On a crawler's track beam, small rollers carry the returning chain, about 1 kN each, and stand on the beam's 8 mm top plate over a window that lets soil fall through. This part lies under the plate and gives each pair of roller bolts something to hold in: two M16 bolts, 55 mm long, come down through a 27 mm foot and the plate, 68 mm either side of the roller's axis and 104 mm from the beam's centreline. The window reaches 85 mm from the centreline and 90 mm either side of the axis, the beam's wall stands at 137 mm, and mud falls past; we need 240 a year.

The 8 mm plate alone would give an M16 bolt only half a diameter of thread. A bar 20 mm thick gives 20 mm, and the 55 mm bolt then ends flush with its underside: 27 + 8 + 20.

The window also weakens the plate just where the roller stands. I make the bar 240 mm long, so that it bridges the 180 mm opening and runs 30 mm past each end onto whole plate. At 35 mm wide it lies between 86.5 and 121.5 mm from the centreline. That keeps it 1.5 mm out of the falling soil and leaves 15.5 mm to the wall for the weld.

S355 flat bar in that section only needs sawing, two drilled and tapped holes, and welding under the plate. It is painted with the frame, with the threads masked.

CAD program (CadQuery, mm):

```python
"""Nut bar. The origin is the bar's middle, straight below the roller's axis and 104 mm from the beam's centreline; x runs across the beam, y along it, z up."""

import cadquery as cq

COLLAR_BOLT_Y = 68
NUT_BAR = (35, 240, 20)  # under the top plate: it takes a carrier roller's bolts, and bridges the window
NUT_BAR_HOLES = [(0, s * COLLAR_BOLT_Y) for s in (1, -1)]

bar = (
    cq.Workplane("XY")
    .box(*NUT_BAR)
    .faces(">Z")
    .workplane()
    .pushPoints(NUT_BAR_HOLES)
    .hole(16)
)

result = bar
```
